Closes an air cylinder's rod end. Sizes in mm. Datum: barrel's end face, outwards positive; top is up.
- Barrel: 54 square, bore 40, M6 threads on a 38 square; sensor slots 5 to 11.5 above and below the middle, floors 22.3 off axis.
- Mounting face at 27; boss 35 d11.
- Screws: heads 10 x 23, kept below that face.
- Rod 16; bush 20 r7 x 16; snap-in seal 26 x 10.7, bead 27.6.
- Plunger 20, reaching 17, plus 1.5 overtravel; floating seal 20 x 28 x 7.
- Bumper 33 lands at -8.
- O-ring 36 x 2.
- G1/4 port on top, sealing ring 18.
- Braking needle from the top: head 4, collar 5.85, thread M4 x 0.5, 30° cone; retainer 8.04 x 3.2. It throttles air from barrel to port.
- 10 bar, 1,257 N; proof 20 bar. Splashes.
- 8,000 a year.

Between top face and pocket lie 16 mm of metal, crossed by air drillings, so the casting must be sound. I take A356 from a fed gravity die, treated to T6, then machined and painted. The sides have draft, with reliefs that open the sensor slots. A hollow below leaves 4 mm to the pocket.

A 39.9 mm spigot centres the cap. Its groove root of 36.8 mm squeezes the O-ring 20%. The floating seal sits in a 28 x 7 mm groove at the mouth. The pocket ends at 19 mm, 2 mm beyond the plunger.

The bush is pressed in from the pocket against a 1 mm shoulder. The boss, 21.5 mm long, houses the rod seal.

Counterbores 23.3 mm deep sink the heads 0.3 mm. Port and needle stand 13.3 mm apart, just enough for the sealing ring. A 1.5 mm drilling leads from the spigot's face to the needle's 2 mm seat; its countersunk mouth reaches past the bumper. The rim is staked over the retainer.

The model, in CadQuery:

```python
"""Front cap."""

from math import cos, radians, tan
import cadquery as cq

BORE = 40
PATTERN = 38
BOSS = 35 - 0.2  # d11 once painted
FRONT_BOSS = 21.5
PORT = 13.16
PORT_DRILL = 11.8
TAP_LEAD = 2.5  # pitches by which a tap's tip goes past the full thread
WIDTH, CORNER, CAP, EDGE = 54, 8, 27, 0.8
TOP = WIDTH / 2
SIDE_TAPER, RELIEF_TAPER, DRAFT = 1, 1.5, 3
RELIEF, RELIEF_FLOOR = 24, 22.3
RIB, RIB_TIP, RIB_LENGTH = 8.5, 6, 24
BOSS_EDGE, BOSS_ROOT = 1.2, 0.2  # the root clears the broken edge of a mounting's 35 H11 recess
PORT_X, PORT_Z, PORT_MOUTH = 5, 12, 13.8
PORT_TAPPED, PORT_DRILLED = 16.5, 18.6  # the tap's lead runs out into the pocket
HOLLOW, HOLLOW_DEPTH = (21, 19), 12  # cored out from below
SPIGOT, SPIGOT_LENGTH, SPIGOT_LEAD = BORE - 0.1, 8, 0.6
CAP_GROOVE = (36.8, 2.7)
CAP_GROOVE_Z = -5.5
MOUTH, MOUTH_LIP, CUSHION_GROOVE, THROAT = 24, 1.5, (28, 7), 21  # the cushion seal's housing
POCKET = 22
POCKET_START = 3.5
FRONT_POCKET = 19
BUSH = 20
BUSH_LENGTH = 16
ROD_HOLE = 17
GLAND, GLAND_LEAD = 26, 0.5
GLAND_DEPTH = 12.5
BEAD_GROOVE, BEAD_DEPTH = (28, 2), 5  # holds the rod seal
BOSS_END = CAP + FRONT_BOSS
CUSHION_Z = MOUTH_LIP - SPIGOT_LENGTH
SCREW_CLEAR = 6.6
HEAD_LENGTH = 23
COUNTERBORE, COUNTERBORE_DEPTH = 10.5, HEAD_LENGTH + 0.3
NEEDLE_X, NEEDLE_Z = -7.5, 7.5  # leaves the port a flat seat for a sealing ring of 18
RETAINER = 8
STAKE = 8.5
STAKE_DEPTH = 0.3
RETAINER_DEPTH = 3.5
STAKE_LIP = 0.4
NEEDLE_BORE, NEEDLE_BORE_DEPTH, NEEDLE_MOUTH = 6, 8.5, 6.5
NEEDLE, NEEDLE_PITCH, NEEDLE_DEPTH = 4, 0.5, 13.5
NEEDLE_TAPPED = NEEDLE_DEPTH + TAP_LEAD * NEEDLE_PITCH
SEAT, SEAT_DEPTH, SEAT_DRILLED = 2, 15.5, 21
BYPASS, BYPASS_Y, BYPASS_MOUTH = 1.5, 14, 3.6  # its mouth reaches past the bumper
LEAD_ANGLE = 30
BREAK = 0.3  # edge break


def disc(d, z0, z1):
    """A round step on the axis."""
    return cq.Workplane(origin=(0, 0, z0)).circle(d / 2).extrude(z1 - z0)


def rims(piece, *places):
    """The round edges at the given (diameter, z)."""
    return piece.edges("%CIRCLE").filter(
        lambda e: any(
            (e.arcCenter() - cq.Vector(0, 0, z)).Length + abs(2 * e.radius() - d) < 1e-3
            for d, z in places
        )
    )


def stepped_hole(origin, steps):
    """A round hole down from the top side, by its (diameter, depth) steps."""
    points = [(0, 0)] + [(d / 2, -depth) for d, depth in steps] + [(0, -steps[-1][1])]
    return cq.Workplane("XY", origin=origin).polyline(points).close().revolve()


def cap_block():
    """The cap's square block, as cast."""
    slope = tan(radians(DRAFT))
    crown = TOP - CAP * tan(radians(SIDE_TAPER))
    block = (
        cq.Workplane("XZ")
        .polyline([(-TOP, 0), (TOP, 0), (crown, CAP), (-crown, CAP)])
        .close()
        .extrude(TOP, both=True)
        .edges("not (|X or |Y)")
        .fillet(CORNER)
    )

    # the reliefs let sensors into the barrel's slots
    sections = []
    for z in (0, CAP):
        spread = z * tan(radians(RELIEF_TAPER))
        x0, x1 = RELIEF_FLOOR - spread, RELIEF_FLOOR + CORNER + spread
        y0, y1 = (
            RELIEF / 2 + (x - RELIEF_FLOOR - CORNER / 2) * slope + spread / cos(radians(DRAFT))
            for x in (x0, x1)
        )
        sections.append(
            cq.Wire.makePolygon([(x0, -y0, z), (x1, -y1, z), (x1, y1, z), (x0, y0, z)], close=True)
        )
    relief = cq.Workplane(obj=cq.Solid.makeLoft(sections, True))
    block = block.cut(relief).cut(relief.mirror("YZ"))
    block = (
        block.edges()
        .filter(lambda e: abs(e.Center().y) < RELIEF / 2 + 1 and 1 < e.Center().z < CAP - 1)
        .fillet(EDGE + 0.2)
    )
    block = block.edges(">Z").fillet(EDGE)

    # a ramp in each relief
    sections = []
    for z, crest, width in ((0, TOP, RIB), (RIB_LENGTH + 1, RELIEF_FLOOR - 1, RIB_TIP)):
        tip, root = width / 2, width / 2 + crest * slope
        outline = cq.Wire.makePolygon(
            [
                (crest, -tip, z),
                (crest, tip, z),
                (0, root, z),
                (-crest, tip, z),
                (-crest, -tip, z),
                (0, -root, z),
            ],
            close=True,
        )
        sections.append(outline.fillet2D(1, [v for v in outline.Vertices() if abs(v.X) > 1]))
    block = block.union(cq.Workplane(obj=cq.Solid.makeLoft(sections, True)))

    hollow = (
        cq.Workplane("ZX", origin=(0, -TOP, CAP / 2))
        .rect(HOLLOW[1] - 6, HOLLOW[0] - 6)
        .offset2D(3)
        .extrude(HOLLOW_DEPTH, taper=DRAFT)
        .faces(">Y")
        .edges()
        .fillet(2)
    )
    return block.cut(hollow)


def cap_body(boss_length, boss_edge, pocket_end, staked):
    """The block with boss, spigot, cushion pocket, screw holes, port and cushion valve."""
    cap = cap_block().union(disc(BOSS, CAP, CAP + boss_length).edges(">Z").fillet(boss_edge))
    cap = rims(cap, (BOSS, CAP)).fillet(BOSS_ROOT)
    cap = cap.union(disc(SPIGOT, -SPIGOT_LENGTH, 0).edges("<Z").chamfer(SPIGOT_LEAD))
    groove_end = CAP_GROOVE_Z + CAP_GROOVE[1]
    cap = cap.cut(
        disc(BORE, CAP_GROOVE_Z, groove_end).cut(disc(CAP_GROOVE[0], CAP_GROOVE_Z, groove_end))
    )
    cap = (
        cap.cut(disc(MOUTH, -SPIGOT_LENGTH, CUSHION_Z))
        .cut(disc(CUSHION_GROOVE[0], CUSHION_Z, CUSHION_Z + CUSHION_GROOVE[1]))
        .cut(disc(THROAT, CUSHION_Z, POCKET_START))
        .cut(disc(POCKET, POCKET_START, pocket_end))
    )
    cap = rims(cap, (MOUTH, -SPIGOT_LENGTH)).chamfer(BREAK)
    cap = (
        cap.copyWorkplane(cq.Workplane(origin=(0, 0, CAP)))
        .rarray(PATTERN, PATTERN, 2, 2)
        .cboreHole(SCREW_CLEAR, COUNTERBORE, COUNTERBORE_DEPTH, CAP)
    )

    port = stepped_hole(
        (PORT_X, TOP, PORT_Z),
        [
            (PORT_MOUTH, 0),
            (PORT, (PORT_MOUTH - PORT) / 2),
            (PORT, PORT_TAPPED),
            (PORT_DRILL, PORT_TAPPED),
            (PORT_DRILL, PORT_DRILLED),
        ],
    )

    if staked:  # a ring punch presses the rim over the retainer's chamfer
        rim = [
            (STAKE, 0),
            (STAKE, STAKE_DEPTH),
            (RETAINER - 2 * STAKE_LIP, STAKE_DEPTH),
            (RETAINER, STAKE_DEPTH + STAKE_LIP),
        ]
    else:
        rim = [(RETAINER, 0)]
    lead = (NEEDLE_MOUTH - NEEDLE_BORE) / 2 / tan(radians(LEAD_ANGLE))
    valve = stepped_hole(
        (NEEDLE_X, TOP, NEEDLE_Z),
        rim
        + [
            (RETAINER, RETAINER_DEPTH),
            (NEEDLE_MOUTH, RETAINER_DEPTH),
            (NEEDLE_BORE, RETAINER_DEPTH + lead),
            (NEEDLE_BORE, NEEDLE_BORE_DEPTH),
            (NEEDLE, NEEDLE_BORE_DEPTH),
            (NEEDLE, NEEDLE_TAPPED),
            (NEEDLE - NEEDLE_PITCH, NEEDLE_TAPPED),
            (NEEDLE - NEEDLE_PITCH, SEAT_DEPTH),
            (SEAT, SEAT_DEPTH),
            (SEAT, SEAT_DRILLED),
        ],
    )

    bypass = (
        cq.Workplane("XZ", origin=(NEEDLE_X, BYPASS_Y, -SPIGOT_LENGTH))
        .polyline(
            [
                (0, 0),
                (BYPASS_MOUTH / 2, 0),
                (BYPASS / 2, (BYPASS_MOUTH - BYPASS) / 2),
                (BYPASS / 2, SPIGOT_LENGTH + NEEDLE_Z),
                (0, SPIGOT_LENGTH + NEEDLE_Z),
            ]
        )
        .close()
        .revolve()
    )
    return cap.cut(port).cut(valve).cut(bypass)


staked = True

cap = (
    cap_body(FRONT_BOSS, BOSS_EDGE, FRONT_POCKET, staked)
    .cut(disc(BUSH, FRONT_POCKET, FRONT_POCKET + BUSH_LENGTH))
    .cut(disc(ROD_HOLE, FRONT_POCKET, BOSS_END))
    .cut(disc(GLAND, BOSS_END - GLAND_DEPTH, BOSS_END))
    .cut(disc(BEAD_GROOVE[0], BOSS_END - BEAD_DEPTH, BOSS_END - BEAD_DEPTH + BEAD_GROOVE[1]))
)
cap = rims(cap, (GLAND, BOSS_END), (BUSH, FRONT_POCKET)).chamfer(GLAND_LEAD)

result = cap
```
